We need the link between the first two hip joints of a walking robot. It swings with the roll drive behind it and carries the upright yaw drive.

Datum: where the two axes cross; y backward, z up.
- The roll drive's output face is at y 72.9, looking forward: pilot 30, eight M6 threads on 68 (the first at 22.5°), two 6 mm pins, 3.5 high, at z ±34. The fixed pelvis begins 1 mm behind that face.
- The yaw drive stands nose down. Its nose is 78 across and 12 long, from z -41 to -53, with eight M4 threads on 88, the first 22.5° from the cross axis. Its body is 96 across up to z -27, then 76 up to z 23. The next link turns below z -54.
- A 6 mm cable with an 11 mm plug comes through the roll axis.

The leg brings up to 231 N m about the roll axis, and as much about the cross axis. Indoors. 2,000 a year, one shape for both legs.

Two faces at right angles call for an angle bracket. I saw the blanks from extruded 7075-T6 angle and mill them, which wastes far less than a solid block.

The floor is 12 thick, as the yaw drive's nose asks, and 100 wide, rounded about the 78 bore. The wall is 15 thick and takes the M6 screws. Between the yaw drive's screws and the wall the floor is still whole. There 231 N m about the cross axis gives 231,000 / (100 x 12² / 6) = 96 MPa, well within 7075. A 5 mm radius eases the inner corner.

The roll drive's pins stand 68 apart, too far for two round holes to match them. They run in radial slots, so the 30 pilot centres and the pins only carry torque. The pilot bore goes right through and passes the cable with its plug.

The yaw drive's screws are counterbored from below, where the next link turns 1 mm away. The shape is symmetric, so it fits both legs.

CAD program (build123d, mm):

```python
"""Hip roll bracket."""

import math
from dataclasses import dataclass, replace
from build123d import *

HIP_Y = -15
YAW_DROP = 54  # roll axis to the yaw drive's output face
CLEAR = {2: 2.4, 3: 3.4, 4: 4.5, 5: 5.5, 6: 6.6, 8: 9.0}
COUNTERBORE = {3: 6.1, 4: 7.6, 5: 9.2, 6: 11}
COUNTERSINK = 2.24  # head of ISO 10642, times the thread
LEAD = 0.4  # lead-in chamfer of seats, pilots and shaft ends
GAP = 1  # between links that turn on each other
PIN_TRAVEL = 1  # a pin's slot is so much longer than wide
BEARINGS = {"6802": (15, 24, 5), "6001": (12, 28, 8)}
X, Y, Z = Vector(1, 0, 0), Vector(0, 1, 0), Vector(0, 0, 1)
UNDER = (Align.CENTER, Align.CENTER, Align.MAX)
CUT, COMMON = Mode.SUBTRACT, Mode.INTERSECT


def sin(degrees):
    return math.sin(math.radians(degrees))


def cos(degrees):
    return math.cos(math.radians(degrees))


def polar(radius, angles):
    return [(radius * cos(a), radius * sin(a)) for a in angles]


def face(origin, normal, x_dir=None):
    return Plane(origin, x_dir=x_dir or (Y if abs(normal.X) > 0.9 else X), z_dir=normal)


def figure(*corners):
    """A flat outline through corners (u, v) or (u, v, radius)."""
    if sum(a[0] * b[1] - a[1] * b[0] for a, b in zip(corners, corners[1:] + corners[:1])) < 0:
        corners = corners[::-1]
    points, turns = [Vector(*c[:2]) for c in corners], []
    for k, (corner, p) in enumerate(zip(corners, points)):
        a, b = (points[k - 1] - p).normalized(), (points[(k + 1) % len(points)] - p).normalized()
        radius, half = sum(corner[2:]), math.acos(a.dot(b)) / 2
        reach = radius / math.tan(half)
        turns.append((p + a * reach, p + (a + b).normalized() * radius * (1 / math.sin(half) - 1), p + b * reach))
    edges = []
    for (start, middle, end), following in zip(turns, turns[1:] + turns[:1]):
        if (end - start).length > 1e-6:
            edges.append(Edge.make_three_point_arc(start, middle, end))
        if (following[0] - end).length > 1e-6:
            edges.append(Edge.make_line(end, following[0]))
    return Face(Wire(edges))


def oblong(u0, u1, v0, v1, radius=0):
    return figure((u0, v0, radius), (u1, v0, radius), (u1, v1, radius), (u0, v1, radius))


def slab(outline, axis, start, end, mode=Mode.ADD):
    """Extrudes an outline from start to end along X (drawn in y, z), Y (in x, z) or Z (in x, y)."""
    plane = Plane.YZ if axis is X else Plane.XZ if axis is Y else Plane.XY
    extrude((plane * outline).translate(axis * start), amount=end - start, dir=axis, mode=mode)


def drill(plane, spots, d, depth):
    """Holes down from a face."""
    with Locations(*(plane.location * Pos(*spot) for spot in spots)):
        Cylinder(d / 2, depth, align=UNDER, mode=CUT)


def pin_slot(plane, spot, toward, d, depth):
    """A slot for a pin that only clocks. It points at the pin or pilot that locates, so that their distance is free to scatter."""
    angle, half = math.degrees(math.atan2(toward[1] - spot[1], toward[0] - spot[0])), (d + PIN_TRAVEL) / 2
    extrude(plane.location * Pos(*spot) * Rot(Z=angle) * oblong(-half, half, -d / 2, d / 2, d / 2), amount=depth, dir=-plane.z_dir, mode=CUT)


def countersink(plane, spots, d):
    depth = min(d / 2 - 1, 4)
    with Locations(*(plane.location * Pos(*spot) for spot in spots)):
        Cone(d / 2 - depth, d / 2, depth, align=UNDER, mode=CUT)


JOURNAL, ROTOR_BEARING_D, ROTOR_BEARING_WIDTH = BEARINGS["6802"]
INPUT_WIDTH = 5
ENCODER_ROOM = 5
CAP_DEPTH = 8
CAP_SPIGOT = 1.5
TIE_ANGLES = (0, 90, 180, 270)
REAR_ANGLES = (45, 135, 225, 315)
PIN_ANGLES = (90, 270)
PIN_HEIGHT = 3.5
LEAD_ANGLE = 135
PHASE_ANGLES = (125, 90, 55)


@dataclass(frozen=True)
class Drive:
    name: str
    d: float
    case: float  # the reducer's diameter
    neck: float  # how far the reducer reaches into the motor
    nose: float  # pilot that the carrying link takes
    seat: float  # thickness of that link's ring
    flange: float
    mount: tuple  # thread, bolt circle, angles
    output: float
    hub: tuple  # thread, bolt circle, angles
    pilot: float
    pin: float
    stator: tuple  # diameter, stack, end winding, inner diameter, bare rim
    rotor_bore: float
    brake: float
    board: float
    race: tuple = (-5.5, 2)  # height and depth of the vee that the output bearing's rollers run in

    large = property(lambda s: s.name == "Large")
    ring_d = property(lambda s: s.case + 4)
    seat_z = property(lambda s: -GAP - s.seat)
    front_z = property(lambda s: s.seat_z - s.flange)  # reducer meets housing
    neck_z = property(lambda s: s.front_z - s.neck)
    gear_z = property(lambda s: s.neck_z + ROTOR_BEARING_WIDTH)  # floor of the gears' room
    stack_top = property(lambda s: s.front_z - 1 - s.stator[2])
    stack_foot = property(lambda s: s.stack_top - s.stator[1])
    wall_z = property(lambda s: s.stack_foot - s.stator[2] - 1 - s.brake)
    room_z = property(lambda s: s.wall_z - ROTOR_BEARING_WIDTH - 1)
    board_z = property(lambda s: s.room_z - ENCODER_ROOM)
    rim_z = property(lambda s: s.board_z + CAP_SPIGOT)
    back_z = property(lambda s: s.board_z - CAP_DEPTH)
    spigot = property(lambda s: s.d - 14)
    mount_spots = property(lambda s: polar(s.mount[1] / 2, s.mount[2]))
    hub_spots = property(lambda s: polar(s.hub[1] / 2, s.hub[2]))
    pin_spots = property(lambda s: polar(s.hub[1] / 2, PIN_ANGLES))
    tie_spots = property(lambda s: polar(s.d / 2 - 3.5, TIE_ANGLES))
    rear_spots = property(lambda s: polar(s.d / 2 - 3.5, REAR_ANGLES))
    board_spots = property(lambda s: polar(s.board / 2 - 2.8, (90, 270)))
    plug_x = property(lambda s: s.board / 2 - 8 if s.board < 60 else 30)
    lead_r = property(lambda s: s.board / 2 - 8 if s.board < 60 else 41)
    lead_angles = property(lambda s: (LEAD_ANGLE,) if s.board < 60 else PHASE_ANGLES)
    shaft_top = property(lambda s: s.gear_z + INPUT_WIDTH)


EIGHT = tuple(22.5 + 45 * k for k in range(8))
LARGE = Drive("Large", d=130, case=130, neck=16, nose=106, seat=9, flange=13, mount=(5, 120, EIGHT), output=84, hub=(6, 68, EIGHT), pilot=30, pin=6,
              stator=(115, 14, 5.5, 87, 2.8), rotor_bore=72, brake=0, board=104)
MEDIUM = Drive("Medium", d=76, case=76, neck=4, nose=58, seat=8, flange=18, mount=(4, 68, tuple(range(30, 360, 60))), output=48, hub=(4, 37, (0, 45, 135, 180, 225, 315)), pilot=20, pin=5,
               stator=(60, 10, 4.5, 43, 1.8), rotor_bore=33, brake=10, board=49)
YAW = replace(MEDIUM, case=96, nose=78, seat=12, flange=14, mount=(4, 88, EIGHT), output=66, hub=(5, 54, (25, 55, 125, 155, 205, 235, 305, 335)))


def drive_seat(drive, plane):
    """What a link needs to carry a drive by its nose; plane is the drive's output face."""
    front, thread = plane.offset(-GAP), drive.mount[0]
    drill(front, [(0, 0)], drive.nose, drive.seat)
    countersink(Plane(plane.offset(drive.seat_z).origin, z_dir=-plane.z_dir), [(0, 0)], drive.nose + 2 * LEAD)
    drill(front, drive.mount_spots, CLEAR[thread], drive.seat)
    drill(front, drive.mount_spots, COUNTERBORE[thread], thread + 0.3)


def drive_hub(drive, plane, thick, sunk=False, grinding_stock=0):
    """What a link needs to sit on a drive's output: pilot and cable way, clocking holes, screw holes."""
    far, thread = plane.offset(thick), drive.hub[0]
    drill(far, [(0, 0)], drive.pilot - 2 * grinding_stock, thick)
    drill(far, drive.hub_spots, CLEAR[thread], thick)
    near = Plane(plane.origin, x_dir=plane.x_dir, z_dir=-plane.z_dir)
    countersink(near, [(0, 0)], drive.pilot + 2 * LEAD)
    if drive in (LARGE, YAW):  # their pins stand too far apart for two round holes
        for spot in drive.pin_spots:
            pin_slot(near, spot, (0, 0), drive.pin, PIN_HEIGHT + 1)
    else:
        drill(near, drive.pin_spots, drive.pin, thick)
    if sunk:
        countersink(far, drive.hub_spots, COUNTERSINK * thread)


SPINE_Y, SPINE_THICK = 51, 7.94
SPINE_BACK = SPINE_Y + SPINE_THICK
PELVIS_Y = SPINE_BACK
ROLL_DISC_THICK = 15
ROLL_FACE = PELVIS_Y - GAP - HIP_Y
ROLL_HUB = face((0, ROLL_FACE, 0), -Y)
YAW_SEAT = face((0, 0, -YAW_DROP), -Z)

r, top, foot, inner = YAW.ring_d / 2, LARGE.output / 2 + 2, -YAW_DROP + GAP, ROLL_FACE - ROLL_DISC_THICK
with BuildPart() as bracket:
    slab(figure((-r, foot), (ROLL_FACE, foot), (ROLL_FACE, top), (inner, top), (inner, foot + YAW.seat, 5), (-r, foot + YAW.seat)), X, -r, r)
    slab(figure((-r, -r, r), (r, -r, r), (r, ROLL_FACE), (-r, ROLL_FACE)), Z, foot, top, COMMON)
    slab(figure((-r, foot), (r, foot), (r, top, r), (-r, top, r)), Y, -r, ROLL_FACE, COMMON)
    drive_hub(LARGE, ROLL_HUB, ROLL_DISC_THICK)
    drive_seat(YAW, YAW_SEAT)

result = bracket.part
```
